Six rollers carry a 137 kg tracked mower on the inside of its rubber tracks, so 6,000 are needed a year. Each turns with a knurled steel bearing sleeve, 50.8 mm outside and 40 mm long, which has a groove 6 mm wide and 0.8 mm deep round its middle. Measured from the sleeve's centre, the track's inner face lies 70 mm away. The track's guide horns stand 15.5 mm to each side and are 18 mm high, and a row of pockets 15 mm wide runs down the middle. A stone can put the mower's whole weight, 1,344 N, on one roller, and where the track turns round the front one its pull reaches 2,550 N. Speed is walking pace, in mud, grit and water.

Nylon runs quietly on rubber, does not rust and stands grit. At 6,000 a year a mould pays, and moulding straight over the sleeve saves a press fit. PA6 flows into the knurl, which carries torque, and into the groove, which stops the wheel from walking sideways.

The tread is 140 mm across and 28 mm wide. That leaves 1.5 mm to the horns on each side and about 6 mm of land beside the pockets. The mould parts at mid-width, so the tread falls away by 1° to both sides.

Solid nylon would cool slowly and sink. Rim, web and hub are therefore about 3 mm thick. The web lies toward one face, and 18 ribs, 2.2 mm thick at the web, fill the deep side and carry load from rim to hub. The hub is 36 mm long, so 2 mm of sleeve stays bare at each end for the mould to hold.

CAD program (build123d, mm):

```python
"""Roller. Moulded over its sleeve."""

import math
from build123d import *

ROLLER_R = 70
ROLLER_W = 28
ROLLER_HUB_W = 36
ROLLER_WALL = 3.2
ROLLER_RIBS = 18
SLEEVE_D = 50.8
SLEEVE_GROOVE = (49.2, 6)


def polar(origin, length, angle):
    return origin[0] + length * math.cos(math.radians(angle)), origin[1] + length * math.sin(math.radians(angle))


def heading(a, b):
    return math.degrees(math.atan2(b[1] - a[1], b[0] - a[0]))


def corner(before, point, after):
    """Where a corner's rounding starts, its middle and its end; a sharp corner three times."""
    if len(point) < 3:
        return point, point, point
    way = heading(before, point)
    half = ((heading(point, after) - way + 180) % 360 - 180) / 2
    back, bulge = point[2] * abs(math.tan(math.radians(half))), point[2] * (1 / math.cos(math.radians(half)) - 1)
    return polar(point, -back, way), polar(point, math.copysign(bulge, half), way + half + 90), polar(point, back, way + 2 * half)


def outline(points, plane=Plane.XY):
    """A face through corners (u, v) or (u, v, radius)."""
    corners = [corner(points[k - 1], p, points[(k + 1) % len(points)]) for k, p in enumerate(points)]
    with BuildSketch(plane) as face:
        with BuildLine():
            for k, (start, middle, end) in enumerate(corners):
                Line(corners[k - 1][2], start)
                if start != end:
                    ThreePointArc(start, middle, end)
        make_face()
    return face.sketch


def section(points):
    """Half the section of a round piece, as (radius, z)."""
    return outline(points, Plane.XZ)


ROLLER_WEB, ROLLER_EDGE, MOULD_DRAFT = (7, 10.2), 0.5, 1

w, h, edge, (root, width) = ROLLER_W / 2, ROLLER_HUB_W / 2, ROLLER_EDGE, SLEEVE_GROOVE
hub, rim, (low, high) = SLEEVE_D / 2 + ROLLER_WALL, ROLLER_R - ROLLER_WALL, ROLLER_WEB
tread = ROLLER_R - w * math.tan(math.radians(MOULD_DRAFT))
bore = [(SLEEVE_D / 2, h), (SLEEVE_D / 2, width / 2), (root / 2, width / 2)]
with BuildPart() as roller:
    revolve(section([(ROLLER_R, 0), (tread, w - edge), (tread - edge, w), (rim + 0.2, w), (rim, high, 1), (hub + 0.2, high, 1), (hub, h), *bore, *[(r, -z) for r, z in bore[::-1]],
                     (hub - 0.4, -h), (hub, low, 1), (rim, low, 1), (rim + 0.4, -w), (tread - edge, -w), (tread, edge - w)]))
    with BuildSketch(Plane.XY.offset(low + 1)):  # ribs
        with PolarLocations((hub + rim) / 2, ROLLER_RIBS):
            Rectangle(rim - hub + 3, 2.2)
    extrude(amount=-(low + w - 1), taper=MOULD_DRAFT)

result = roller.part
```
